- Job: carry the non-locating ball bearing of a circuit breaker's main shaft in the side of a welded sheet case.
- Datum: the outer face of the side wall; depths run inward.
- Seat: a 50 mm bore through the 2.5 mm wall and a 15 mm boss behind it. The boss has a 22 mm slot toward the front, through which the shaft's journal comes in; this part and the bearing follow from outside.
- Bearing: 6004, 42 mm outside, 12 mm wide, nominally 9 to 21 mm deep. It's fixed on the shaft, which the far bearing locates.
- The case may be welded up to 3 mm too wide or too narrow.
- The shaft's end, 5.5 mm deep, has a tapped hole that must stay reachable.
- Load: about 2 kN radially, with shocks.
- Indoors; 2,000 a year.

The bearing has to find its own place along the shaft, so the bore runs right through at 42.025 mm, with no shoulder or clip groove. The outer ring slides in it, and the shaft's end stays open to a tool.

The sleeve reaches 24 mm into the case. The bearing nominally ends at 21 mm, so its whole width is still supported if the case is 3 mm too wide. If the case is too narrow, the bearing sits further out, where there is more bore to spare.

Outside it measures 50.03 mm, a press fit that also bridges the boss's slot. A flange 54 mm across and 1.5 mm thick stops it against the wall. That leaves a 4 mm wall round the bearing.

It's turned from S235 tube, and the outside is ground on a mandrel held in the bore, so that both are concentric. A wheel can't cut a sharp corner: beside the flange it would leave a radius of a few tenths, which would hold the flange off the wall. So a relief 1.3 mm wide and 0.3 mm deep lets the wheel run out there. It lies within the thickness of the wall, well clear of the bearing.

CAD program (FreeCAD, mm):

```python
"""Floating sleeve. Bored right through: its bearing finds its own place, in a case that is welded up to 3 too wide or too narrow.
The wall's outer face is z = 0, and z points out of the case, so that depths are negative."""

import FreeCAD as App
import Part
from FreeCAD import Vector

BEARING_D = 42
SEAT_D = BEARING_D + 0.025
SLEEVE_PRESS = 0.03
CASE_W = 430
MAIN_BEARING_X = 194
SLEEVE_D = 50
RELIEF_W, RELIEF_DEPTH = 1.3, 0.3  # the grinding wheel's run-out beside the flange


def contour(*corners):
    """Half the section of a turned piece, corners (radius, height)."""
    points = [Vector(r, 0, z) for r, z in corners]
    return Part.Face(Part.makePolygon(points + points[:1]))


def steps(start, *lengths, bore=0, lead=0.5):
    """Half the section of a stepped shaft from height start: (diameter, up to height), with chamfered ends."""
    corners, low = [], start
    for d, high in lengths:
        corners += [(d / 2, low), (d / 2, high)]
        low = high
    (r0, z0), (r1, z1) = corners[0], corners[-1]
    corners = [(r0 - lead, z0), (r0, z0 + lead), *corners[1:-1], (r1, z1 - lead), (r1 - lead, z1)]
    return contour((bore / 2, z0), *corners, (bore / 2, z1))


bore = SEAT_D

section = steps(MAIN_BEARING_X - CASE_W / 2 - 3, (SLEEVE_D + SLEEVE_PRESS, -RELIEF_W), (SLEEVE_D - 2 * RELIEF_DEPTH, 0), (SLEEVE_D + 4, 1.5), bore=bore)
sleeve = section.revolve(Vector(0, 0, 0), Vector(0, 0, 1), 360)

result = sleeve
Part.show(result)
```
